A rented robot arm is craned on and off its pedestal by eyebolts in two M10 threads, one on each side of its white body. Between lifts each thread needs a lid that keeps dirt out and shows where the lifting point is.

- Seat: a flat-floored recess in the casting, 56 × 18 mm with round ends.
- The M10 thread is in the middle of the recess; two M4 threads lie 18 mm to either side of it along the recess.
- No lifting load: the lid is taken off first.
- Dry indoor use, frequent handling.
- 3,000 a year.

A flat lid with two screws is all this needs, so it is laser-cut from 1.5 mm DC01 sheet with no bend and no machining. It measures 54 × 16 mm with 8 mm end radii, which leaves 1 mm all round in the recess and lets it drop in without fitting.

Over the 10 mm thread the plate overlaps by 3 mm on each side. The two 4.5 mm holes for M4 keep 5.75 mm of metal to the long edges. Grey paint protects the steel and sets the lid off against the white casting.

The model, in CadQuery:

```python
"""Lifting point plate."""

import cadquery as cq

CLEARANCE = {3: 3.4, 4: 4.5, 5: 5.5, 6: 6.6, 8: 9, 10: 11, 12: 13.5}

PAD, PAD_HOLES, PAD_SHEET = [(-19, 0, 8), (19, 0, 8)], [(-18, 0), (18, 0)], 1.5
(left, _, radius), (right, _, _) = PAD
thickness = PAD_SHEET

result = (
    cq.Workplane("XY")
    .slot2D(right - left + 2 * radius, 2 * radius)
    .pushPoints(PAD_HOLES)
    .circle(CLEARANCE[4] / 2)
    .extrude(thickness)
)
```
